- The sliding throat of an automatic fog nozzle. Moving it back 7 mm flushes out grit.
- Places count from the rear face of its guide, plus downstream.
- Guide: 34.2 mm bore, 0 to +12.5, to be sealed. Behind it is a 40 mm bore, 14 mm long.
- Baffle: flat back, 30 mm across, at +94.6. A spring holds it with 316 N, and it should open at 6 bar.
- Return spring: 36 mm inside, 41 mm outside, from +34.5 to +76.5.
- Outer sleeve: 46.1 mm bore, narrowing to 44.2 mm from +92, to be sealed there. The sleeve moves back 12 mm, and then its step, at +79, must take this part along.
- Water at 14 bar, with sand.
- 400 a year.

The opening pressure sets the throat: 316 N at 0.6 MPa asks for 527 mm², so the bore is 26 mm. A flat seat round it, out to 31 mm, is drawn at +94.5, 0.1 mm behind the baffle. Spring and water take up the retaining ring's 0.1 mm of play in its groove, so the seat just meets the baffle while that is shut.

Outside, a 34 mm tail runs in the guide. Its O-ring groove sits at +7.5 to +10.5 and so stays inside the guide over the whole 7 mm. The 44 mm nose has its groove at +93 to +96, which the sleeve's narrow bore covers from straight stream to fog. Between them a 46 mm flange, from +76.5 to +79, takes the spring on its back and the sleeve's step on its front.

Water pushes the part forward with at most 14 bar on the ring between 34.2 and 26 mm, or 540 N. A retaining ring behind the guide holds it.

It is turned from 6061 and hard anodised against sand. Nose and seat come from one chucking.

CAD program (FreeCAD, mm):

```python
"""Barrel cone. Carries the baffle's seat. Spring and water hold it forward on its ring, until the outer sleeve takes its flange back.
The guide's rear face lies at z = 182, and z runs downstream."""

import FreeCAD as App
import Part
from FreeCAD import Vector

GROOVE_W = 3
GROOVE_DROP = 3
RING_T = 1.2
RING_GROOVE = 1.3
BARREL_D = 46
CONE_D, CONE, CONE_LAND, CONE_FLANGE = 34, (179.5, 280), (182, 194.5), (258.5, 261)   # barrel cone, which slides back to flush
CONE_NOSE, THROAT_D, SEAT_D, SEAT_Z = 44, 26, 31, 276.5


def contour(points, side=-1):
    """Corners (diameter, z) or (diameter, z, chamfer) of a turned piece, as points on the XZ plane. side: -1 outside, 1 in a bore."""
    plain, out = [Vector(p[0] / 2, 0, p[1]) for p in points], []
    plain = [plain[0] + Vector(side, 0, 0), *plain, plain[-1] + Vector(side, 0, 0)]
    for k, p in enumerate(points, 1):
        if len(p) > 2:
            out += [plain[k] + (plain[k + n] - plain[k]).normalize() * p[2] for n in (-1, 1)]
        else:
            out.append(plain[k])
    return out


def revolve(points):
    """A turned solid from the corners of its half section."""
    face = Part.Face(Part.makePolygon(points + points[:1]))
    return Part.makeSolid(face.revolve(Vector(0, 0, 0), Vector(0, 0, 1), 360))


def section(outside, inside):
    """Half section of a turned piece. Both contours run from the low end to the high one."""
    return contour(outside) + contour(inside, 1)[::-1]


def band(d0, d1, z0, z1):
    return [Vector(d0 / 2, 0, z0), Vector(d1 / 2, 0, z0), Vector(d1 / 2, 0, z1), Vector(d0 / 2, 0, z1)]


def ring_groove(d, floor, z):
    """A retaining ring's groove from the diameter d to that of its floor, from z on."""
    return band(*sorted((floor, 2 * d - floor)), z, z + RING_GROOVE)


def groove(d, z, drop=GROOVE_DROP):
    """An O-ring's groove or a thread's run-out in a diameter d, from z on."""
    return band(d - drop, d + 1, z, z + GROOVE_W)


CONE_OUT = [(CONE_D, CONE[0], 0.3), (CONE_D, CONE_FLANGE[0]), (BARREL_D, CONE_FLANGE[0], 0.3), (BARREL_D, CONE_FLANGE[1]), (CONE_NOSE, CONE_FLANGE[1]),
            (CONE_NOSE, CONE[1], 0.3)]
CONE_IN = [(THROAT_D + 4, CONE[0]), (THROAT_D, CONE[0] + 8), (THROAT_D, SEAT_Z), (SEAT_D, SEAT_Z), (CONE_NOSE - 1, CONE[1])]
CONE_SEAL, NOSE_SEAL = CONE_LAND[1] - GROOVE_W - 2, CONE[1] - 5
CONE_RING = (CONE_D - 1.7, CONE_LAND[0] - RING_T - 0.1)   # floor and place of the groove

cone = revolve(section(CONE_OUT, CONE_IN))
for profile in (groove(CONE_D, CONE_SEAL), groove(CONE_NOSE, NOSE_SEAL), ring_groove(CONE_D, *CONE_RING)):
    cone = cone.cut(revolve(profile))

result = cone
Part.show(result)
```
